Inside a small push button, this piece must click, close the circuit and push the plunger back, 100,000 times. It rests on two ribs whose flat tops, 0.25 x 1.6 mm at x = ±2.25 mm, are the height datum, inside a round wall 4.9 mm across; a 1.6 mm plunger pip waits on the axis 0.16 mm above the datum, and a 1.4 mm fixed contact lies 0.09 mm below it. Travel should be 0.15 to 0.4 mm, with a peak of 1.5 to 2.5 N and then a fall of at least 30%; at rest the piece must hold the plunger up although the heights scatter by 0.035 mm. It carries 50 mA within a circuit of 100 milliohms, gets squeezed on the contact by 30 N at worst, works from -20 to 60 °C, and is made 20 million times a year.

A shallow spherical cap snaps through and returns by itself, so one piece does all three jobs. It is 4.8 mm across, which leaves 0.05 mm a side to the wall.

The strip is 0.05 mm thick and the rise 0.16 mm, so the free crown stands 0.21 mm high. The pip presses it down by 0.05 mm, more than the 0.035 mm of scatter. Between pip and contact there is 0.25 mm; less the thickness, the travel is 0.20 mm.

I estimate a peak of 2.0 N, a fall to 1.0 N and 900 MPa of tension, all to be tested. That calls for extra-hard 301 stainless, which yields at about 1300 MPa, silvered for low resistance.

Bent freely to this 18 mm radius, the strip would strain by only 0.025 / 18 = 0.14% and spring back flat. It is therefore gripped outside the dome's edge, stretched over a tighter crown, and then cut out.

The part in CadQuery (millimetres):

```python
"""Snap dome. Moving contact and return spring: a spherical cap with its rim on z = 0."""

import math

import cadquery as cq

DOME_D, DOME_T, DOME_RISE = 4.8, 0.05, 0.16
DOME_R = (DOME_D**2 / 4 + DOME_RISE**2) / (2 * DOME_RISE)

# Height of the inner arc halfway out to the rim
mid_x = DOME_D / 4
mid_z = DOME_RISE - DOME_R + math.sqrt(DOME_R**2 - mid_x**2)

dome = (
    cq.Workplane("XZ")
    .moveTo(0, DOME_RISE)
    .threePointArc((mid_x, mid_z), (DOME_D / 2, 0))
    .lineTo(DOME_D / 2, DOME_T)
    .threePointArc((mid_x, mid_z + DOME_T), (0, DOME_RISE + DOME_T))
    .close()
    .revolve(360, (0, 0, 0), (0, 1, 0))
)

result = dome
```
